Between a delivery robot's drives and its upper body lies a plate, underside 156 mm above the floor, that must carry an upper body of about 25 kg with 100 N on each of its three trays, pass on a 100 N push at 1,171 mm height and hold down two 60 N springs. From its centre, y to the rear, it rests on M6 spacers at (±165, −104) and (±148, 152), and carries four posts at radius 202, 50 and 130 degrees from the front, each with M5 threads 18 mm either side along the radius and a 26 × 16 cable way; 9.7 mm spring pegs enter at (±150, 22), and M4 screws come at (±85, ±70), at (±24, −166) for a camera standing ahead of them, and at radius 220, 60 and 116 degrees from the front, for the shell. Boards below, the largest centred at (0, 142), need air, cables are laid by hand round (0, −122), and the shell leaves 231 mm radius, 222 at the front.

The push at the head is the largest load on the posts. It acts 1.01 m above this plate, and the posts stand 260 mm apart front to rear, so each takes about 100 × 1.01 / 0.26 / 2 = 194 N. The upper body and its loaded trays add about (245 + 300) / 4 = 136 N, which makes 330 N on a post that the push bears down on. The nearest spacer is 28 mm away, so a 40 mm wide strip of the plate sees 330 × 28 × 6 / (40 × 4²) = 87 MPa. Flat S235, 4 mm thick, is enough for that, and it gives the M4 screws almost six turns of thread. The plate is laser-cut, drilled, tapped and zinc plated.

Its outline is a 459 mm disc, trimmed at the front by a wider arc to follow the shell. A 150 mm wide recess leaves the camera and its plug free.

Two windows, 180 wide, open the middle: one 90 long over the boards for air, one 56 long where a hand lays the cables. At each post a 22 × 16 hole continues the cable way, with the M5 clearance holes beyond its ends. The spring pegs stand in plain 10 mm holes, so the springs are caught as soon as the plate is screwed down.

CAD program (build123d, mm):

```python
"""Cover plate."""

import math
from build123d import *

CLEAR = {3: 3.4, 4: 4.5, 5: 5.5, 6: 6.6}  # clearance holes
LUG_R = 220
LUG_ANGLES = (-116, -60, 60, 116)
COVER_WELLS = [(x, y) for x in (-85, 85) for y in (-70, 70)]
POST_R = 202
POST_ANGLES = (-130, -50, 50, 130)
POST_HOLE = (22, 16)
POST_SCREW = 18
POST_CORNER = 4
LID_PLATE_T = 4
LID_PLATE_R = 229.5
SPACERS = [(s * x, y) for x, y in ((165, -104), (148, 152)) for s in (-1, 1)]
POWER_BOARD, POWER_AT = (180, 96), (0, 142)
DEPTH_CAMERA = (70, 20, 20)
DEPTH_FOOT = (24, -166)
MOTOR_SLOT_Y = -129
ROCKER_X = 150
SPRING_Y = 22
SEAT_HOLE = 10
FAR = 1500


def sin(degrees):
    return math.sin(math.radians(degrees))


def cos(degrees):
    return math.cos(math.radians(degrees))


def in_plan(radius, angle):
    """A place in plan, with the angle counted from the front."""
    return radius * sin(angle), -radius * cos(angle)


def outward(radius, angle, z=0):
    """A place in plan whose x axis points away from the middle."""
    return Location((*in_plan(radius, angle), z), (0, 0, angle - 90))


POSTS = [outward(POST_R, a) for a in POST_ANGLES]
POST_SCREWS = [in_plan(POST_R + s * POST_SCREW, a) for a in POST_ANGLES for s in (-1, 1)]


def holes(d, places, z0=-FAR, z1=FAR):
    return [Solid.make_cylinder(d / 2, z1 - z0, Plane((x, y, z0))) for x, y in places]


SIDES = {"left": 1, "right": -1}
SPRINGS = [(s * ROCKER_X, SPRING_Y) for s in SIDES.values()]

with BuildPart() as part:
    with BuildSketch():
        Circle(LID_PLATE_R)
        with Locations((0, 60)):
            Circle(272, mode=Mode.INTERSECT)  # clear of the shell, which is narrower at the front
        with Locations((0, DEPTH_FOOT[1] - 10)):
            RectangleRounded(DEPTH_CAMERA[0] + 80, 60, 4, align=(Align.CENTER, Align.MAX), mode=Mode.SUBTRACT)  # the depth camera and its plug
        for y, depth in ((POWER_AT[1], 90), (MOTOR_SLOT_Y + 7, 56)):  # air for the boards, and room for a hand to lay the cables
            with Locations((0, y)):
                RectangleRounded(POWER_BOARD[0], depth, 20, mode=Mode.SUBTRACT)
        with Locations(*POSTS):
            RectangleRounded(*POST_HOLE, POST_CORNER, mode=Mode.SUBTRACT)
    extrude(amount=LID_PLATE_T)
    add(holes(CLEAR[5], POST_SCREWS) + holes(CLEAR[6], SPACERS) + holes(SEAT_HOLE, SPRINGS), mode=Mode.SUBTRACT)
    add(holes(4, [in_plan(LUG_R, a) for a in LUG_ANGLES] + COVER_WELLS + [(s * DEPTH_FOOT[0], DEPTH_FOOT[1]) for s in (-1, 1)]), mode=Mode.SUBTRACT)

result = part.part
```
